We need a two-bladed 10 inch propeller, 6 inch pitch, that turns anticlockwise seen from above and lifts a racing quadcopter. Taking the hub's seat as zero, it stands on a 14 mm face with eight radial grooves, 1.5 mm wide and 0.3 deep, round a 5 mm shaft that ends 14.5 mm up. An M5 nut, 4.7 mm high with a 10.4 mm flange, clamps it from above. The motor's 36 mm bell lies 2 mm below the seat, and the next propeller's shaft is 269 mm away. At full power it must give 33 N at 15,700 rpm, taking 0.55 N m. Blades strike grass and gates and are replaced often at the track. The aircraft built in a year need 400.

Propellers are wearing parts whose blades must all match, so this one is moulded, in glass-filled nylon PA6-GF30 for stiffness.

The hub is 16 mm across and 9 mm high, which leaves the 4.7 mm nut fully on the shaft. Its bore is drilled and reamed to 5.03 mm after moulding. The sides have 1 degree of draft from mid height.

The blades sweep 254 mm, which leaves about 15 mm to the next disc. Their twist follows the 6 inch pitch: at radius 100 the section rises 3.1 mm over 12.8 mm. The chord is widest, about 21 mm, between radius 45 and 60. Thickness is laid off upright and the edges keep a 0.8 mm land, so two mould halves can draw.

Each root flares to nearly the hub's full height. The neck at radius 22 is about 4 mm thick, with an estimated 45 MPa at full thrust, to be proved by a spin test. Six pockets and two smooth hollows underneath keep the thick hub from sinking.

The model, in CadQuery:

```python
"""Propeller CCW."""

import math
import cadquery as cq

HUB_D, HUB_H, PROP_BORE, PROP_DRAFT = 16, 9, 5.03, 1
POCKET_ANGLES, POCKET_R, POCKET_D, POCKET_DEPTH = (45, 90, 135), 5.3, 2.6, 6.5
HOLLOW_AT, HOLLOW = (10.2, 0.6), (6.4, 2.2, 4.8)            # under each root: its middle and its half axes
CAMBER, EDGE_LAND = 0.05, 0.8   # the edges keep a land for the mould
BLADE = [(4, 6.6, 4.6, -6.6, 3.2, 7.8, 0.55), (8, 6.3, 5.4, -6.0, 2.7, 7.7, 0.55), (14, 5.8, 8.7, -4.5, 1.1, 5.4, 0.65), (22, 6.6, 11.8, -4.8, 1.0, 4.2, 0.7),
         (32, 7.4, 13.0, -7.8, 2.0, 3.2, 0.8), (45, 7.2, 12.3, -11.5, 2.4, 2.5, 1), (60, 6.1, 11.0, -13.6, 3.1, 2.0, 1), (80, 3.1, 9.5, -14.1, 4.3, 1.6, 1),
         (100, -0.5, 8.1, -13.3, 5.0, 1.3, 1), (115, -3.4, 7.2, -12.7, 5.3, 1.1, 1), (121, -4.6, 6.7, -12.5, 5.2, 1.0, 1), (124.5, -6.0, 6.3, -12.5, 5.2, 1.0, 1),
         (126.5, -8.4, 5.8, -12.5, 5.2, 0.9, 1)]
BLADE_STATIONS = [BLADE[0][0] + n * (BLADE[-1][0] - BLADE[0][0]) / 35 for n in range(36)]


def blade_section(x, y_nose, z_nose, y_tail, z_tail, thickness, tail):
    """A cambered aerofoil at radius x, its thickness laid off upright so that both mould halves draw."""
    chord = math.hypot(y_nose - y_tail, z_nose - z_tail)
    upright = chord / (y_nose - y_tail)
    shares = [0, 0.03, 0.1, 0.22, 0.4, 0.6, 0.8, 0.93, 1]
    shape = [math.sqrt(s) * (1 - s) ** tail for s in shares]
    curves, ends = [], []
    for side in (1, -1):
        rise = [4 * CAMBER * chord * s * (1 - s) + side * (thickness - EDGE_LAND) / 2 * f / max(shape) for s, f in zip(shares, shape)]
        points = [cq.Vector(x, y_nose + s * (y_tail - y_nose), z_nose + s * (z_tail - z_nose) + upright * r + side * EDGE_LAND / 2)
                  for s, r in zip(shares, rise)]
        curves.append(cq.Edge.makeSpline(points, parameters=[math.sqrt(s) for s in shares]))
        ends.append((points[0], points[-1]))
    nose_land, tail_land = [cq.Edge.makeLine(upper, lower) for upper, lower in zip(*ends)]
    return cq.Wire.assembleEdges([curves[0], tail_land, curves[1], nose_land])


def blade_row(x):
    """The blade's sizes at any radius, on smooth curves through its rows that never overshoot them."""
    rates = [[(v - u) / (b[0] - a[0]) for u, v in zip(a, b)] for a, b in zip(BLADE, BLADE[1:])]
    slopes = [rates[0], *([2 * p * q / (p + q) if p * q > 0 else 0 for p, q in zip(a, b)] for a, b in zip(rates, rates[1:])), rates[-1]]
    k = max(n for n, row in enumerate(BLADE[:-1]) if row[0] <= x)
    step = BLADE[k + 1][0] - BLADE[k][0]
    t = (x - BLADE[k][0]) / step
    return [(1 + 2 * t) * (1 - t) ** 2 * a + t * (1 - t) ** 2 * step * p + t * t * (3 - 2 * t) * b + t * t * (t - 1) * step * q
            for a, b, p, q in zip(BLADE[k], BLADE[k + 1], slopes[k], slopes[k + 1])]


def blade():
    return cq.Workplane(obj=cq.Solid.makeLoft([blade_section(*blade_row(x)) for x in BLADE_STATIONS]))


def propeller_blank():
    end = HUB_D / 2 - math.tan(math.radians(PROP_DRAFT)) * HUB_H / 2
    hub = (
        cq.Workplane("XZ")
        .polyline([(0, 0), (end, 0), (HUB_D / 2, HUB_H / 2), (end, HUB_H), (0, HUB_H)])
        .close()
        .revolve(360, (0, 0, 0), (0, 1, 0))
        .edges(">Z")
        .fillet(0.6)
    )
    one_blade = blade()
    return hub.union(one_blade).union(one_blade.rotate((0, 0, 0), (0, 0, 1), 180))


def cut_hub_pockets(body):
    """The hub is cored from below, to either side of the blades' axis; a smooth hollow along each root keeps that from sinking."""
    angles = [math.radians(side * angle) for angle in POCKET_ANGLES for side in (1, -1)]
    pockets = (
        cq.Workplane("XY")
        .pushPoints([(POCKET_R * math.cos(a), POCKET_R * math.sin(a)) for a in angles])
        .circle(POCKET_D / 2)
        .extrude(POCKET_DEPTH, taper=PROP_DRAFT)
    )
    a, b, c = HOLLOW
    ball = cq.Workplane("XY").sphere(1).rotate((0, 0, 0), (0, 1, 0), 90).val()
    ellipsoid = ball.transformGeometry(cq.Matrix([[a, 0, 0, 0], [0, b, 0, 0], [0, 0, c, 0]]))
    hollow = cq.Workplane(obj=ellipsoid).translate((*HOLLOW_AT, 0))
    return body.cut(pockets).cut(hollow).cut(hollow.rotate((0, 0, 0), (0, 0, 1), 180))


def make_propeller_ccw():
    bore = cq.Workplane("XY").circle(PROP_BORE / 2).extrude(2 * HUB_H, both=True)
    return cut_hub_pockets(propeller_blank()).cut(bore)


result = make_propeller_ccw()
```
